Base of a removable culture unit on a small walker; five a year.

- Datum: the plate's top face, z = 0, and the axis.
- Below: a soft pentagonal plug, sides 20.65 mm from the axis, top at -2, hub at -14. Its keyway, at heading 18 degrees, is 8.4 mm wide and 7.7 deep. The unit must fit one way only.
- A 4 mm air tube leaves the plug at heading 126, z = -9. It bends no tighter than 10 mm and takes the tether's pull.
- Above: mesh 0.5 mm, pad 3 mm, then a casing in halves with a pentagonal flange of 46 mm sides and a 3 mm floor. Its locating holes, 3.2 mm wide, lie on a 44 mm circle at 42, 102, 222 and 282 degrees.
- M2.5 screws on a 71 mm circle at 18, 90, 234 and 306 degrees; nuts 5 mm across flats.
- A brass lug 0.8 mm thick lies under the screw at 90. It is 10 mm wide, and its two tabs point to heading 126.

Everything in the unit is placed from this piece, so socket, plate and dowels are one rigid resin print. The socket is 8 mm deep, with sides 20.35 mm from the axis: 0.3 mm of squeeze on each face of the plug. A ring standing 0.4 mm further in bites into the rubber. An 8 mm key fills one corner, and on a wrongly turned plug it holds the unit 7.5 mm high.

The plate is 3 mm thick. Nut pockets 1.4 mm deep stop the nuts turning and leave 1.6 mm of plate under the screws' pull; at the lug it is 0.8 mm of plate and the brass. Four 3 mm dowels stand 6.3 mm high, through mesh and pad and 2.8 mm into the casing's floor. A bed 0.8 mm deep sinks the lug flush.

Under the plate a clip with a 3.8 mm bore and a 3.2 mm throat grips the tube, pressed in by finger. It sits past a 12 mm bend. The plate is printed socket up, so that no support stands in the socket or pockets.

The part in CadQuery (millimetres):

```python
"""Socket plate. Its origin is on the axis at the socket's mouth, z up: the plate's top face, the brief's datum, is at z = 10.

TUBE_HEIGHT, PLUG_Z, SOCKET_Z, MESH_Z, DAMPER_Z and CASING_Z are heights over the hub's underside, which lies 39.5 below the plate's top face.
"""

import math
import cadquery as cq

SIDES = 5
STEP = 360 / SIDES
FRONT = 270  # heading of the front leg; the others follow anticlockwise
GRIP_LEG = 3  # the back left leg has the gripping foot, and the air comes in above it
LEAD_IN = 0.5
HUB_SIDE, HUB_HEIGHT, HUB_CORNER = 30, 25.5, 1
HUB_FACE = HUB_SIDE / 2 / math.tan(math.radians(STEP / 2))
TUBE_D = 4
TUBE_HEIGHT = 30.5
PLUG_HEIGHT, PLUG_SPIGOT, PLUG_OPENING = 15, 3, 15
NOTCH_WIDTH = 5
SOCKET_HEIGHT, SOCKET_WALL, SOCKET_FLOOR = 10, 2, 2
SOCKET_GRIP, RING_HEIGHT, RING_Z, RING_RAMP = 0.3, 0.4, 4, 1  # each face squeezes the plug, and a ring bites into it
KEY_HEADING = 18
KEY_WIDTH = 8
KEY_DEPTH = 7.5
PLATE_THICKNESS = 3
DOWEL_D, DOWEL_CIRCLE, DOWEL_ANGLE, DOWEL_SEAT = 3, 44, 60, 2.8  # two on the plate for each casing half, through mesh and pad
CLIP_LENGTH, CLIP_WALL, CLIP_BORE, CLIP_THROAT, CLIP_DROP = 3, 1.2, 3.8, 3.2, 2.5  # anchors the tether under the plate: a finger presses the air tube in
FIT = 0.1  # play a side where printed pieces locate each other
FLANGE_SIDE = 46
FLANGE_CORNER = 3
FLANGE_FACE = HUB_FACE * FLANGE_SIDE / HUB_SIDE
DAMPER_THICKNESS = 3
SCREW_CIRCLE, SCREW_HOLE = 71, 2.9
SCREW_ANGLES = (18, 90, 234, 306)
MESH_WIRE = 0.25
LUG_SCREW = 1
EYE_D = 5
TAB_THICKNESS = 0.8
TAB_PITCH = 5  # the ground lug has two tabs, this far apart, so that both its leads unplug
MODULE_TURN = -18
NUT_FLATS = 5
NUT_POCKET = 1.4
TUBE_RADIUS, TUBE_TURN = 12, 30  # from the socket to the clip, wider than the tube's least radius of 10
PLUG_Z = HUB_HEIGHT - PLUG_SPIGOT
MESH_Z = PLUG_Z + PLUG_HEIGHT + SOCKET_FLOOR
SOCKET_Z = MESH_Z - SOCKET_HEIGHT
MESH_THICKNESS = 2 * MESH_WIRE
DAMPER_Z = MESH_Z + MESH_THICKNESS
CASING_Z = DAMPER_Z + DAMPER_THICKNESS
HEADINGS = [FRONT + STEP * k for k in range(SIDES)]
AIR_HEADING = HEADINGS[GRIP_LEG]
SCREW_SPOTS = [(SCREW_CIRCLE / 2 * math.cos(math.radians(a)), SCREW_CIRCLE / 2 * math.sin(math.radians(a))) for a in SCREW_ANGLES]
DOWEL_TURNS = [MODULE_TURN + half + side * DOWEL_ANGLE for half in (0, 180) for side in (-1, 1)]
DOWEL_SPOTS = [(DOWEL_CIRCLE / 2 * math.cos(math.radians(a)), DOWEL_CIRCLE / 2 * math.sin(math.radians(a))) for a in DOWEL_TURNS]


def pentagon(face, corner, z=0):
    """A pentagon with one side toward -y, face from its centre."""
    across = 2 * (face - corner) / math.cos(math.radians(STEP / 2))
    return (
        cq.Workplane("XY", origin=(0, 0, z))
        .transformed(rotate=(0, 0, 90))
        .polygon(SIDES, across)
        .offset2D(corner)
    )


def turn(body, heading):
    return body.rotate((0, 0, 0), (0, 0, 1), heading)


def notch(heading, z, way, width=NOTCH_WIDTH):
    """A round-ended slot for the air tube through one side of a pentagon, open upward (1) or downward (-1)."""
    cutter = (
        cq.Workplane("YZ")
        .center(0, z + way * PLUG_HEIGHT / 2)
        .slot2D(PLUG_HEIGHT + width, width, 90)
        .extrude(FLANGE_FACE)
    )
    return turn(cutter, heading)


def tube_clip():
    """Two jaws that hang from the plate and grip the air tube, which runs along x."""
    height = CLIP_DROP + MESH_Z - PLATE_THICKNESS - TUBE_HEIGHT
    profile = (
        cq.Sketch()
        .push([(0, height / 2 - CLIP_DROP)])
        .rect(TUBE_D + 2 * CLIP_WALL, height)
        .reset()
        .push([(0, -CLIP_DROP / 2)])
        .rect(CLIP_THROAT, CLIP_DROP, mode="s")
        .reset()
        .push([(0, LEAD_IN - CLIP_DROP)])
        .trapezoid(CLIP_THROAT + 2 * LEAD_IN, 2 * LEAD_IN, 60, mode="s")
        .reset()
        .circle(CLIP_BORE / 2, mode="s")
    )
    return cq.Workplane("YZ").placeSketch(profile).extrude(CLIP_LENGTH)


clip = (
    tube_clip()
    .rotate((0, -TUBE_RADIUS, 0), (0, -TUBE_RADIUS, 1), -TUBE_TURN)
    .translate((HUB_FACE, 0, TUBE_HEIGHT - SOCKET_Z))
)
depth, wall = SOCKET_HEIGHT - SOCKET_FLOOR, HUB_FACE - SOCKET_GRIP
key = (
    cq.Workplane("XY")
    .box(HUB_SIDE, KEY_WIDTH, SOCKET_HEIGHT, centered=(False, True, False))
    .faces("<Z")
    .edges()
    .chamfer(LEAD_IN)
    .translate((PLUG_OPENING + 1, 0, depth - KEY_DEPTH))
)
rows = [(0, wall + LEAD_IN), (2 * LEAD_IN, wall), (RING_Z - RING_RAMP, wall), (RING_Z, wall - RING_HEIGHT), (RING_Z + RING_RAMP, wall), (depth, wall)]
socket = cq.Workplane(
    obj=cq.Solid.makeLoft([pentagon(face, HUB_CORNER, z).val() for z, face in rows], True)
).cut(turn(key, KEY_HEADING))

underside = SOCKET_HEIGHT - PLATE_THICKNESS
flange = (
    pentagon(FLANGE_FACE, FLANGE_CORNER, underside)
    .extrude(PLATE_THICKNESS)
    .cut(
        cq.Workplane("XY", origin=(0, 0, underside))
        .pushPoints(SCREW_SPOTS)
        .circle(SCREW_HOLE / 2)
        .extrude(PLATE_THICKNESS)
    )
)
plate = (
    pentagon(HUB_FACE + SOCKET_WALL, HUB_CORNER + SOCKET_WALL)
    .extrude(SOCKET_HEIGHT)
    .union(flange)
    .cut(socket)
    .cut(notch(AIR_HEADING, TUBE_HEIGHT - SOCKET_Z, -1))
    .union(turn(clip, AIR_HEADING))
)

# Pockets for the nuts, open toward the corners
nut_width = NUT_FLATS + 2 * FIT
nut_spot = (SCREW_CIRCLE / 2, 0, underside)
pocket = (
    cq.Workplane("XY", origin=nut_spot)
    .polygon(6, nut_width / math.cos(math.radians(30)))
    .extrude(NUT_POCKET)
    .union(
        cq.Workplane("XY", origin=nut_spot)
        .box(NUT_FLATS, nut_width, NUT_POCKET, centered=(False, True, False))
    )
)
for a in SCREW_ANGLES:
    plate = plate.cut(turn(pocket, a))

# Bed for the ground lug
bed = (
    cq.Workplane("XY")
    .box(2 * (EYE_D + FIT), 2 * (EYE_D + FIT) + TAB_PITCH, TAB_THICKNESS, centered=(True, True, False))
    .edges("|Z")
    .fillet(1)
    .translate((EYE_D / 2, (TAB_PITCH - EYE_D) / 2, SOCKET_HEIGHT - TAB_THICKNESS))
)
plate = plate.cut(turn(bed, AIR_HEADING).translate((*SCREW_SPOTS[LUG_SCREW], 0)))

dowels = (
    cq.Workplane("XY", origin=(0, 0, SOCKET_HEIGHT))
    .pushPoints(DOWEL_SPOTS)
    .circle(DOWEL_D / 2)
    .extrude(CASING_Z - MESH_Z + DOWEL_SEAT)
)
plate = plate.union(dowels).edges(">Z").chamfer(LEAD_IN)

result = plate
```
